This rear wall of a wooden jewellery box's lower half carries both lid hinges, in rooms at 30 to 70 % humidity. Measured from its outer face and the seam on top, it is 41 mm tall and meets the end walls in corners 190.5 mm apart; each corner holds a spline, 5 mm square and 15 tall, centred 5 mm inside both outer faces and 16.5 down. A 4 mm bottom panel, its top 33 down, reaches to 4.5 mm from the outer face, a lift-out tray stands 9 mm inside that face, and the lid lands on the outer 4 mm, with a recess 3.1 high behind. Hinges 57 mm either side of the middle press 92 N inwards and 50 N down together; each has 1.4 mm nails, 6.2 deep, at 7 down (±7) and 19 down, and lid knuckles 6.55 wide, ±9.7 from its centre, that brush the outer face at the seam. We need 1,500 a year.

The wall has to hold nails, a panel and a corner joint in little thickness. I make it 8 mm: that leaves 4 mm behind the panel groove, 2 mm behind the nail pilots and 1 mm to the tray. It is rosewood, stained and lacquered, sawn from strip with the grain lengthwise.

The groove is 4.1 mm wide and 4 deep, which leaves 0.5 mm of room at the panel's edge. It runs right through and disappears in the mitres, which are cut last. Notches for the splines are routed square to the inner face and stay hidden once the corner is closed.

A lip 3.4 mm thick and 2.5 high enters the lid's recess with 0.6 mm of play and keeps dust out. Its 1.5 mm inner chamfer leads the tray in.

Pilots are 1.1 mm, undersize for the nails, and 6 deep. Where the lid's knuckles would rub, four reliefs 0.5 mm deep and 7.55 long clear them.

The part in CadQuery (millimetres):

```python
"""Body back."""

import cadquery as cq

LENGTH = 190.5
WALL = 8
BODY_H = 41
GLUE = 0.1  # glue line
LIP_W = 3.4
LIP_H = 2.5
LIP_CHAMFER = 1.5
PANEL_T = 4
BOTTOM_UP = 4
GROOVE_DEPTH = 4
SPLINE_T, SPLINE_H, SPLINE_IN, SLOT_R = 5, 15, 5, 1.5  # square, hidden in each mitre
GROOVE_W = PANEL_T + GLUE
SLOT_H, SLOT_W = SPLINE_H + 2 * SLOT_R, SPLINE_T + GLUE
SLOT_DEPTH = WALL - SPLINE_IN + SLOT_W / 2
FLOOR_Z = BOTTOM_UP + PANEL_T
BODY_GROOVE_Z = FLOOR_Z - BODY_H - GROOVE_W / 2
BODY_SPLINE_Z = (FLOOR_Z - BODY_H) / 2
HINGE_X = 57
HINGE_W = 27
MIDDLE_W = 12.5
PAIR_X = 7
PAIR_Z = 7
LOWER_PIN_Z = 19
KNUCKLE_PLAY = 0.2
PINTLE_HEAD_H = 0.5
PIN_PILOT = 1.1
PILOT_DEPTH = 6
RELIEF_W, RELIEF_DEPTH = 3, 0.5  # in the wood, where the other leaf's knuckles turn
BARREL_L = HINGE_W - 2 * PINTLE_HEAD_H
OUTER_W = (BARREL_L - MIDDLE_W) / 2 - KNUCKLE_PLAY
UPPER_KNUCKLES = [(side * (BARREL_L - OUTER_W) / 2, OUTER_W) for side in (-1, 1)]  # middle and width of each
LOWER_PINS = [(-PAIR_X, PAIR_Z), (PAIR_X, PAIR_Z), (0, LOWER_PIN_Z)]
BODY_BACK_PINS = [(h + x, -z) for h in (-HINGE_X, HINGE_X) for x, z in LOWER_PINS]
BODY_RELIEFS = [(h + x, width + HINGE_W - BARREL_L) for h in (-HINGE_X, HINGE_X) for x, width in UPPER_KNUCKLES]


def body_section():
    return cq.Workplane("YZ").polyline([
        (0, -BODY_H),
        (WALL, -BODY_H),
        (WALL, BODY_GROOVE_Z - GROOVE_W / 2),
        (WALL - GROOVE_DEPTH, BODY_GROOVE_Z - GROOVE_W / 2),
        (WALL - GROOVE_DEPTH, BODY_GROOVE_Z + GROOVE_W / 2),
        (WALL, BODY_GROOVE_Z + GROOVE_W / 2),
        (WALL, LIP_H - LIP_CHAMFER),
        (WALL - LIP_CHAMFER, LIP_H),
        (WALL - LIP_W, LIP_H),
        (WALL - LIP_W, 0),
        (0, 0),
    ]).close()


# the wall's outline from above, mitred at both ends
mitred = (
    cq.Workplane("XY")
    .polyline([
        (-LENGTH / 2, 0),
        (LENGTH / 2, 0),
        (LENGTH / 2 - WALL, WALL),
        (-LENGTH / 2 + WALL, WALL),
    ])
    .close()
    .extrude(BODY_H, both=True)
)
part = body_section().extrude(LENGTH / 2, both=True).intersect(mitred)

spline_slot = (
    cq.Workplane("XY")
    .box(2 * SLOT_W, SLOT_DEPTH, SLOT_H, centered=(True, False, True))
    .edges("|Y")
    .fillet(SLOT_R)
)
for side in (-1, 1):
    x = side * (LENGTH / 2 - SPLINE_IN + SLOT_W / 2)
    part = part.cut(spline_slot.translate((x, WALL - SLOT_DEPTH, BODY_SPLINE_Z)))

for x, size in BODY_RELIEFS:
    part = part.cut(cq.Workplane("XZ").center(x, 0).slot2D(size, RELIEF_W).extrude(-RELIEF_DEPTH))

part = part.cut(cq.Workplane("XZ").pushPoints(BODY_BACK_PINS).circle(PIN_PILOT / 2).extrude(-PILOT_DEPTH))

result = part
```
